Please design the foot under each arm end of a 3.2 kg quadcopter. It cushions landings, often on one foot first, and shields the arm's tip from knocks.

Datum: rotor axis, on the arm's underside. The arm is 10 mm thick. It is 16 mm wide well inboard, swells to 38 mm near the axis and ends 16.5 mm outboard. Four M3 screws on a 19 mm circle, at 45 degrees to the arm, come from below and hold the motor. They must stay tight for the motor's sake. On the axis the arm has a 9 mm hole round the end of the motor's shaft and its clip; leave it open. The frame's belly hangs 4 mm below the datum and must not touch the ground.

Above the arm a 43 mm bell spins, starting 23 mm above the datum. Stay below it.

Grass, grit and sun are normal. The foot must be replaceable. 200 a year; we can't print rubbery plastics.

A landing foot has to give, so it is TPU. As we cannot print that, it is moulded in a simple two-part aluminium tool.

The floor under the arm is 6.5 mm thick, which keeps the belly 2.5 mm off the ground. Walls rise round the arm's tip with 0.15 mm of play at the floor, which the draft widens to about 0.3 mm at the arm's top face, and end 14.5 mm above the arm's underside, well below the bell. The body is widest, about 56 mm, 4.5 mm above the sole. The tool parts there, with 1 degree of draft. The 3 mm deep hollows in the sole have it too, as TPU would drag on straight walls. Hollows from below let the two horns and the sole give.

TPU creeps under a screw head. So only two of the four screws clamp the bumper. The other two pass through wide holes and bear on the arm itself, keeping the motor tight. Clamping bare TPU, the first two would slacken as the floor creeps, and the brief wants all four tight. So each of these two has a flanged sleeve of zinc-plated, cold-drawn steel that carries the head's force to the arm: bore 3.2 mm, body 4.5 mm wide and 2.2 mm long, flange 6 mm wide and 0.5 mm thick. It slips into a 4.6 mm hole from below, and serves again when the foot is replaced.

The floor is 2.4 mm thick over the flange, which squeezes it by 0.2 mm, so that the foot doesn't rattle. The flange holds it by a ledge about 0.7 mm wide. Tightened to 1 N m, an M3 screw pulls with about 1 / (0.2 x 0.003) = 1,670 N. The squeeze takes less than 100 N of that. Even with the whole pull, the sleeve's 7.9 mm² of steel bears 1,670 / 7.9 = 211 N/mm², and cold-drawn steel yields above 350 N/mm². The TPU can creep without slackening the screws, so all four stay tight.

The clamping heads, 3 mm high, end only 6.5 - 2.2 - 0.5 - 3 = 0.8 mm inside the sole. A hard landing can still bring them to the ground, which needs a drop test with the sleeves in.

The model, in CadQuery:

```python
"""Bumper. The origin is on the rotor axis at the sole, 6.5 mm below the brief's datum; x points outboard along the arm, z up."""

import math
import cadquery as cq

PLATE = 4
Z_BELLY = 2.5
Z_ARM = Z_BELLY + PLATE
MOTOR_X, MOTOR_Y = 186, 139
REACH = math.hypot(MOTOR_X, MOTOR_Y)
ARM_W = 16
ARM_ROOT = 26  # from the aircraft's centre
PAD_OUTLINE = [(-32, ARM_W / 2, 40), (12, 20, 6), (17, 11, 6), (13.5, 0, 12)]
MOTOR_PCD = 19  # the standard 19 mm motor pattern, four M3
CLIP_HOLE = 9
BUMPER_OUTLINE = [(-30, 12, 2.2), (18.5, 29, 7), (26.5, 20, 6), (20.3, 0, 2)]
BUMPER_SOLE = [(-22, 9, 1), (16, 22.5, 4), (21, 17, 3), (15.5, 0, 4)]
BUMPER_H, BUMPER_TOP_EDGE, BUMPER_WAIST, BUMPER_PLAY = 21, 1.8, 4.5, 0.15
BUMPER_SCREW_SEAT, BUMPER_SCREW_ROOM = 4.1, 6.2
SLEEVE_HOLE = 4.6  # for the flanged steel sleeve round each clamping screw, 4.5 wide and 2.2 long under its flange
BUMPER_DRAFT = 1
HORN_CORE, HORN_CORE_H = (16.5, 18, 8, 3.2, -47), 17  # hollows from below, so that horns and sole give
SOLE_CORES, SOLE_CORE_H = [[(-19.5, 1), (-12, 1), (-12, 10), (-19.5, 7.5)], [(-4, 12), (13.5, 12), (10, 17.5)]], 3


def rounded(corners):
    """A polygon from (x, y) or (x, y, corner radius)."""
    points = [c[:2] for c in corners]
    if sum(a[0] * b[1] - b[0] * a[1] for a, b in zip(points, points[1:] + points[:1])) < 0:
        points.reverse()
    wire = cq.Wire.makePolygon([cq.Vector(x, y, 0) for x, y in points], close=True)
    for x, y, radius in (c for c in corners if len(c) > 2 and c[2]):
        corner = min(wire.Vertices(), key=lambda v: (v.Center() - cq.Vector(x, y, 0)).Length)
        wire = wire.fillet2D(radius, [corner])
    return wire


def both_edges(half):
    """The outline whose half at +y is given."""
    return rounded(half + [(c[0], -c[1], *c[2:]) for c in reversed(half) if c[1]])


def turned(x, y, angle):
    a = math.radians(angle)
    return x * math.cos(a) - y * math.sin(a), x * math.sin(a) + y * math.cos(a)


MOTOR_HOLES = [turned(MOTOR_PCD / 2, 0, 45 + 90 * k) for k in range(4)]


def arm_outline():
    return both_edges([(ARM_ROOT - REACH, ARM_W / 2, 3)] + PAD_OUTLINE)


def inset(corners, amount):
    """A convex polygon's corners, given anticlockwise, with its sides moved inward."""
    moved = []
    for before, here, after in zip(corners[-1:] + corners[:-1], corners, corners[1:] + corners[:1]):
        a = math.atan2(here[1] - before[1], here[0] - before[0])
        b = math.atan2(after[1] - here[1], after[0] - here[0])
        k = amount / math.sin(b - a)
        moved.append((here[0] + k * (math.cos(b) - math.cos(a)), here[1] + k * (math.sin(b) - math.sin(a))))
    return moved


def bumper_cores():
    x, y, length, width, angle = HORN_CORE
    cores = (
        cq.Workplane("XY")
        .pushPoints([(x, y)])
        .slot2D(length, width, angle)
        .extrude(HORN_CORE_H, taper=BUMPER_DRAFT)
    )
    for corners in SOLE_CORES:
        top = inset(corners, SOLE_CORE_H * math.tan(math.radians(BUMPER_DRAFT)))
        lower = rounded([(x, y, 1.2) for x, y in corners])
        upper = rounded([(x, y, 1.2) for x, y in top]).moved(cq.Location((0, 0, SOLE_CORE_H)))
        cores = cores.union(cq.Workplane(obj=cq.Solid.makeLoft([lower, upper], True)))
    return cores.mirror("XZ", union=True)


waist = both_edges(BUMPER_OUTLINE).moved(cq.Location((0, 0, BUMPER_WAIST)))
bumper = (
    cq.Workplane("XY", origin=(0, 0, BUMPER_WAIST))
    .add(waist)
    .toPending()
    .extrude(BUMPER_H - BUMPER_WAIST, taper=BUMPER_DRAFT)
    .faces(">Z")
    .edges()
    .chamfer(BUMPER_TOP_EDGE)
)
bumper = bumper.union(cq.Workplane(obj=cq.Solid.makeLoft([both_edges(BUMPER_SOLE), waist], True)))

arm_pocket = (
    cq.Workplane("XY")
    .add(arm_outline())
    .toPending()
    .offset2D(BUMPER_PLAY)
    .extrude(BUMPER_H, taper=-BUMPER_DRAFT)
    .translate((0, 0, Z_ARM))
)
bumper = bumper.cut(arm_pocket).cut(bumper_cores())

for places, size, height in (([(0, 0)], CLIP_HOLE, Z_ARM),
                             (MOTOR_HOLES[::2], SLEEVE_HOLE, Z_ARM), (MOTOR_HOLES[::2], BUMPER_SCREW_ROOM, BUMPER_SCREW_SEAT),  # two screws hold bumper and motor, through sleeves that bear on the arm
                             (MOTOR_HOLES[1::2], BUMPER_SCREW_ROOM, Z_ARM)):  # two bear on the arm itself, and stay tight when the bumper creeps
    bumper = bumper.cut(
        cq.Workplane("XY")
        .pushPoints(places)
        .circle(size / 2 + height * math.tan(math.radians(BUMPER_DRAFT)))
        .extrude(height, taper=BUMPER_DRAFT)
    )

result = bumper
```
